The moving plate of a spring-applied holding brake: springs press it on a friction disc, and a coil pulls it back 0.15 mm.

- Datum: shaft axis; angles from the first fixing screw.
- Magnet body: 73 mm across; pole rings 25 to 38 mm and 57 to 73 mm in diameter.
- Springs: nine of 37 N at radius 32, bearing on the plate's back.
- Friction ring: 45 to 56 mm in diameter, on its front.
- Guides: three 6.5 mm round collars at radius 32, at 30°, 150°, 270°. Their length is chosen to suit the plate.
- Fixing screw heads: 7 mm across, 4 mm high, on the pole face at radius 32, at 0°, 120°, 240°.
- Torque: 3 N m, half the brake's, passes to the collars with little play.
- The coil gives 387 ampere-turns at worst.
- Dry, up to 130 °C. 5,000 a year.

This plate is part of the magnetic circuit, so it is soft S235 steel and its thickness follows from flux. At 3.8 mm the section round the inner pole is π × 38 × 3.8 = 454 mm². At 1.8 T it passes 0.82 mWb, for a pull of about 580 N against 333 N of springs. That is an estimate to be tested.

Diameter and bore match the magnet body, 73 and 25 mm, to use both poles fully. The plate is blanked, then ground on both faces, since a 0.15 mm gap leaves nothing for burrs or bow. Phosphate protects it.

Six open notches clear the surroundings. Three of 8.5 mm pass the screw heads. Three of 6.6 mm run on the collars with 0.1 mm of play and carry 3,000/(3 × 32) = 31 N each. These three are milled to size, because their play adds to the brake's backlash.

CAD program (CadQuery, mm):

```python
"""Armature."""

import cadquery as cq

BRAKE_D = 73
BRAKE_BORE = 25
BRAKE_R = 32
BRAKE_SCREWS, BRAKE_COLLARS = (0, 120, 240), (30, 150, 270)
ARMATURE_T = 3.8
HEAD_NOTCH = 8.5
GUIDE_NOTCH = 6.6


armature = cq.Workplane("XY").circle(BRAKE_D / 2).extrude(ARMATURE_T)

for width, angles in [(HEAD_NOTCH, BRAKE_SCREWS), (GUIDE_NOTCH, BRAKE_COLLARS)]:
    notches = (
        cq.Workplane("XY")
        .polarArray(BRAKE_R + width / 2, angles[0], 360, len(angles))
        .slot2D(2 * width, width)
        .extrude(ARMATURE_T)
    )
    armature = armature.cut(notches)

# sharp corners where the notches meet the rim
armature = armature.edges("|Z").filter(lambda e: e.Center().Length > BRAKE_D / 2 - 1).fillet(1)

bore = cq.Workplane("XY").circle(BRAKE_BORE / 2).extrude(ARMATURE_T)
result = armature.cut(bore)
```
